Please design the toothed ring that times the two rotors of a vacuum booster. Their lobes must stay 0.4 mm apart at 2900 rpm. The ring sits on a hub that is already fixed on its shaft, and whose angle to the lobes is not controlled. With feelers between the lobes, the fitter turns the ring to suit, clamps it and then locks it for good.

From the hub's flange face outward: a spigot of 59.96, 24 long, then a lock nut and washer, 49 across, over which the ring must pass. The flange is 100 across and has four M8 threads on an 82 circle, evenly spaced. The mating gear is 116 away, level with the spigot: 56 teeth, module 2, right-hand helix of 15.1°, 24 wide, with its teeth thinned by 0.08.

Peak torque is 29 N m, which makes 500 N at the teeth. Oil splash lubricates them. At an overhaul the ring is timed and locked afresh. 300 pumps a year, one in each.

Meshing with the given gear at equal speed, the ring has the same 56 teeth of module 2, but with a left-hand helix. Its teeth are also thinned by 0.08 mm, which gives the pair 0.16 of backlash, well within the 0.4 between the lobes.

The hub may stand at any angle, so the ring must turn by at least half a tooth either way, 360 / 112 = 3.2°. Its four screw slots are 10 wide and 5 longer than that. Moving 2.5 each way at a radius of 41 gives 3.5°, and the play round the M8 screws adds to it.

The 60 bore passes over the nut and centres on the spigot. Two reamed 6 mm holes take dowels once the timing is right. At an overhaul the ring can move on a quarter turn, exactly 14 teeth, to put them over fresh metal.

It is 42CrMo4, hobbed, ground for even motion, and nitrided against wear.

The part in build123d (millimetres):

```python
"""Gear rim. It goes on cold and from outside, once the shafts carry the drive gear and the hub. It is turned against feelers between the lobes, clamped by four M8 screws, whose friction carries 330 N m, and dowelled."""

from math import acos, atan, cos, degrees, pi, radians, sin, tan
from build123d import *

CENTRES = 116
HALF = CENTRES / 2
BREAK = 0.5
CHAMFER = 1
DRILL_POINT = 0.3
TEETH, MODULE, FACE, BACKLASH = 56, 2, 24, 0.08  # backlash: each gear's share
HELIX = degrees(acos(TEETH * MODULE / CENTRES))
LEAD = pi * CENTRES / tan(radians(HELIX))
RIM_BORE, RIM_CIRCLE, RIM_SLOT, RIM_SWING = 60, 82, 10, 3.5
PIN_D = 6


def polar(r, angle, about=(0, 0)):
    return (about[0] + r * cos(radians(angle)), about[1] + r * sin(radians(angle)))


def circle_of(d, n, start=None, about=(0, 0)):
    """Places on a bolt circle; they straddle the centre lines unless a start is given."""
    return [polar(d / 2, (180 / n if start is None else start) + 360 * k / n, about) for k in range(n)]


def outline(points, plane=Plane.XY):
    """A closed outline; a third number rounds that corner, or chamfers it if it is negative."""
    with BuildSketch() as sketch:
        with BuildLine():
            Polyline(*[p[:2] for p in points], close=True)
        make_face()
        for u, v, size in (p for p in points if len(p) > 2):
            corner = sketch.vertices().sort_by_distance((u, v, 0))[0]
            if size > 0:
                fillet(corner, size)
            else:
                chamfer(corner, -size)
    return plane * sketch.face()


def half_section(points):
    """A sketch of (radius, z), to revolve about Z."""
    return outline(points, Plane.XZ)


def turned(points):
    """A round boss or cutter, to be placed on a piece."""
    with BuildPart() as part:
        revolve(half_section(points))
    return part.part


def placed(tool, faces, places):
    """Copies at places on one face, or on each of several."""
    return [face * Pos(*p) * tool for face in ([faces] if isinstance(faces, Plane) else faces) for p in places]


def cut(tools):
    add(tools, mode=Mode.SUBTRACT)


def drill(faces, places, d, depth, point=False, counterbore=None):
    """Holes from a face into the piece behind it; a blind one ends flat, or in the drill's point if point is set. counterbore: (diameter, depth)."""
    mouth = [(counterbore[0] / 2, 0), (counterbore[0] / 2, -counterbore[1]), (d / 2, -counterbore[1])] if counterbore else [(d / 2, 0)]
    cut(placed(turned([(0, 0), *mouth, (d / 2, -depth), (0, -depth - DRILL_POINT * d * point)]), faces, places))


def level(z):
    return Plane.XY.offset(z)


def helical_teeth(hand, start):
    """Involute teeth, 20 degrees square to the helix; the first is centred on the angle start at z = 0. The blank trims their tips."""
    pressure = atan(tan(radians(20)) / cos(radians(HELIX)))
    base, root, tip = HALF * cos(pressure), HALF - 1.25 * MODULE, HALF + 1.1 * MODULE
    involute = lambda a: tan(a) - a
    half = lambda r: degrees(pi / 2 / TEETH - BACKLASH / CENTRES + involute(pressure) - involute(acos(base / r)))
    radii = (root, (root + tip) / 2, tip)
    with BuildSketch() as sketch:
        with BuildLine():
            for k in range(TEETH):
                a, step = start + 360 * k / TEETH, 360 / TEETH
                ThreePointArc(*[polar(r, a - half(r)) for r in radii])
                ThreePointArc(polar(tip, a - half(tip)), polar(tip, a), polar(tip, a + half(tip)))
                ThreePointArc(*[polar(r, a + half(r)) for r in reversed(radii)])
                Line(polar(root, a + half(root)), polar(root, a + step - half(root)))
        make_face()
    return Solid.extrude_linear_with_rotation(sketch.face(), (0, 0, 0), (0, 0, FACE), hand * 360 * FACE / LEAD)


def chamfered_bore(d, start):
    r = d / 2
    revolve(half_section([(0, start), (r + BREAK, start), (r, start + BREAK), (r, FACE - BREAK), (r + BREAK, FACE), (0, FACE)]), mode=Mode.SUBTRACT)


def gear_blank(bore, start=0, boss=()):
    tip = HALF + MODULE
    with BuildPart() as part:
        revolve(half_section([(0, start), *boss, (tip, 0, -CHAMFER), (tip, FACE, -CHAMFER), (0, FACE)]))
        chamfered_bore(bore, start)
    return part.part


def gear_rim_blank():
    return gear_blank(RIM_BORE)


RIM_SCREWS = circle_of(RIM_CIRCLE, 4)
RIM_DOWELS = circle_of(RIM_CIRCLE, 2)


def rim_slots():
    with BuildSketch(mode=Mode.PRIVATE) as sketch:
        with PolarLocations(RIM_CIRCLE / 2, len(RIM_SCREWS), 45):
            SlotCenterToCenter(round(RIM_CIRCLE * radians(RIM_SWING)), RIM_SLOT, rotation=90)
    return sketch.faces()


with BuildPart() as part:
    add(gear_rim_blank())
    add(helical_teeth(-1, 180 / TEETH), mode=Mode.INTERSECT)
    extrude(rim_slots(), FACE, dir=(0, 0, 1), mode=Mode.SUBTRACT)
    drill(level(FACE), RIM_DOWELS, PIN_D, FACE)

result = part.part
```
